Just above the tip of a robot's soldering iron, a tube joins the hot end to the rest. Design that tube.

Datum: the shoulder of the piece above, with lengths counted downward.
- Above: a hollow stub with an M12 × 1 outside thread, 5 mm long, enters from the shoulder.
- Inside: a heater cartridge, 10.8 mm across, is pushed in from below. Its flange, 12.6 mm across, must seat 25 mm below the shoulder for its plug to reach the socket.
- Below: a nut with an M14 × 1 inside thread pulls tip and heater up against the tube. It covers the last 9 mm.
- The tip's point is 71 mm below the shoulder. It can be knocked sideways with 30 N.
- The tip runs at up to 550 °C, among flux, and as little heat as possible should travel upward.
- 400 a year.

Heat and flux rule out aluminium and plated steel. Stainless 303 stands both, conducts heat poorly and threads cleanly, so the neck is turned from bright bar.

The two threads nearly fix the section. The outside is 14 mm for the nut, and the bore is 11 mm, 0.1 mm clear of the heater all round. That leaves a thin wall, which also limits the heat that climbs. The upper end is tapped M12 × 1, 6 mm deep for the 5 mm stub. The lower end has 11 mm of M14 × 1, so the nut never runs out of thread. The length is 25 mm, and the heater's flange seats on the end face.

Three grooves, 1 mm wide and 13 mm across, ring the plain part. They leave 1 mm of wall. A knock of 30 N at the tip, 64 mm below the uppermost groove, bends that section with 1,920 N·mm, or about 18 MPa. The root of the lower thread sees about the same.

CAD program (build123d, mm):

```python
"""Iron neck. z = 0 is the top of the whole iron; the brief's datum, the shoulder, lies at z = -77, and the neck hangs from there to z = -102."""

from build123d import *

UP = (0, 0, 1)
IRON_D = 16
IRON_BORE = 11
BREAK_END = 77
NECK_END = 102
STUB_TAP = 6
BREAK_THREAD = 12
NECK_D = 14
NECK_GROOVES = (84, 86.5, 89)
GROOVE_W = 1
GROOVE_D = 13


def at(point, way=UP, x=None):
    """The place at a point whose z axis points the given way."""
    return Plane(origin=Vector(point), x_dir=x, z_dir=way).location


def outline(*corners, mode=Mode.ADD):
    """A polygon in the open sketch; a third number rounds that corner."""
    if sum(a[0] * b[1] - b[0] * a[1] for a, b in zip(corners, corners[1:] + corners[:1])) < 0:
        corners = corners[::-1]
    shape = Face(Wire.make_polygon([c[:2] for c in corners]))
    for x, y, r in (c for c in corners if len(c) == 3):
        shape = shape.fillet_2d(r, [shape.vertices().sort_by_distance((x, y, 0))[0]])
    add(shape, mode=mode)


def boss(way, points, d, height, mode=Mode.ADD):
    with Locations(*[at(p, way) for p in points]):
        Cylinder(d / 2, height, align=(Align.CENTER, Align.CENTER, Align.MIN), mode=mode)


def holes(way, points, d, depth):
    """Holes into the face that looks the given way."""
    boss(-Vector(way), points, d, depth, Mode.SUBTRACT)


def turned(*profile, mode=Mode.ADD):
    """Revolves (diameter, z) corners about z."""
    with BuildSketch(Plane.XZ, mode=Mode.PRIVATE) as half:
        outline(*[(c[0] / 2, *c[1:]) for c in profile])
    revolve(half.sketch.faces(), Axis.Z, mode=mode)


def groove(d, z0, z1):
    turned((d, z0), (2 * IRON_D, z0), (2 * IRON_D, z1), (d, z1), mode=Mode.SUBTRACT)


NECK = [(NECK_D - 1.2, -NECK_END), (NECK_D, 0.6 - NECK_END), (NECK_D, -BREAK_END)]


def round_piece(profile, bore=0):
    with BuildPart() as part:
        turned((bore, profile[0][1]), *profile, (bore, profile[-1][1]))
    return part.part


with BuildPart() as part:
    add(round_piece(NECK, IRON_BORE))
    holes(UP, [(0, 0, -BREAK_END)], BREAK_THREAD, STUB_TAP)
    for z in NECK_GROOVES:
        groove(GROOVE_D, -z, -z - GROOVE_W)

result = part.part
```
